- By turning this part, the user loads the setting springs of an air pressure regulator.
- Datum: the lower end of the threaded bush in the bonnet, heights up.
- Bush: M12 × 1.5, threaded from 0 to 18 mm; brass.
- Spring plate: its underside is at 19 mm with the springs slack and must be pushed up by 26.5 mm, no further. It has a 120° dimple, 10 mm wide, and doesn't turn.
- Locknut: M12 × 1.5, 6 mm thick, below the bush. It locks the setting and should also serve as the end stop.
- Crossbar: its middle 12 mm is 5.93 mm thick, its arms 5.85 mm. Its axis lies at −40.5 mm with the springs slack, and it must stay put without extra parts.
- Thrust up to 4.3 kN; torque about 6 N m, an estimate with grease.
- Indoors, 5 to 50 °C, oily air. Build rate 3,000 a year, one in each.

Thrust and hand torque both pass through one slim thread. At its root the thrust gives 4,300/(π/4 × 10.2²) = 53 MPa, which is easy for C45. The point is loaded harder: its cone, from 3.5 to 5.5 mm diameter, bears 4,300/14.1 = 305 MPa. It is kept that small because friction there acts at a mean radius of only 2.25 mm; a flat 12 mm end would rub at about 4 mm. Behind it a 45° taper keeps clear of the dimple.

The screw is 68.4 mm long, with 53.5 mm threaded from the point. That covers 2.9 mm of point above the bush, 18 mm of bush, 26.5 mm of travel and the 6 mm nut. Run back to the thread's end, the nut meets the bush just as the travel is used up, so the stop needs no further part.

A 5.9 mm cross hole lies 7 mm from the lower end. The bar's arms slide through it and its middle is tight by 0.03 mm. The screw is turned from bar, cross-drilled at 5.8 mm and zinc-plated, and the hole is then reamed to 5.9 H7: a drill alone can cut wide by more than the 0.03 mm that hold the bar.

The model, in CadQuery:

```python
"""Adjusting screw, point up.

z = 0 is its lower end, which lies 47.5 mm below the bush's lower end with the springs slack.
SPRING_PLATE_Z, SCREW_END_Z and BAR_Z count from the pipe's axis, 155 mm above the bush's lower end.
"""

from math import radians, tan
import cadquery as cq

SET_THREAD_D = 12
SPRING_PLATE_Z = -136
DIMPLE_D = 10
DIMPLE_ANGLE = 120
SCREW_END_Z = -202.5
BAR_Z = -195.5
BAR_D = 6

DIMPLE_H = DIMPLE_D / 2 / tan(radians(DIMPLE_ANGLE / 2))
BAR_HOLE = BAR_D - 0.1
SCREW_TIP_D, SCREW_CONE_D = 3.5, 5.5  # between them the point has the cone of the spring plate's dimple
SCREW_TIP_Z = SPRING_PLATE_Z + DIMPLE_H * (1 - SCREW_TIP_D / DIMPLE_D)
SCREW_L = SCREW_TIP_Z - SCREW_END_Z
SCREW_CONE_Z = SCREW_L - DIMPLE_H * (SCREW_CONE_D - SCREW_TIP_D) / DIMPLE_D
SCREW_OUTSIDE = [(SET_THREAD_D / 2 - 0.7, 0), (SET_THREAD_D / 2, 0.7), (SET_THREAD_D / 2, SCREW_CONE_Z - (SET_THREAD_D - SCREW_CONE_D) / 2),
                 (SCREW_CONE_D / 2, SCREW_CONE_Z), (SCREW_TIP_D / 2, SCREW_L)]

screw = (
    cq.Workplane("XZ")
    .polyline([(0, 0), *SCREW_OUTSIDE, (0, SCREW_L)])
    .close()
    .revolve(360, (0, 0), (0, 1))
)
bar_hole = (
    cq.Workplane("YZ", origin=(0, 0, BAR_Z - SCREW_END_Z))
    .circle(BAR_HOLE / 2)
    .extrude(SET_THREAD_D, both=True)
)

result = screw.cut(bar_hole)
```
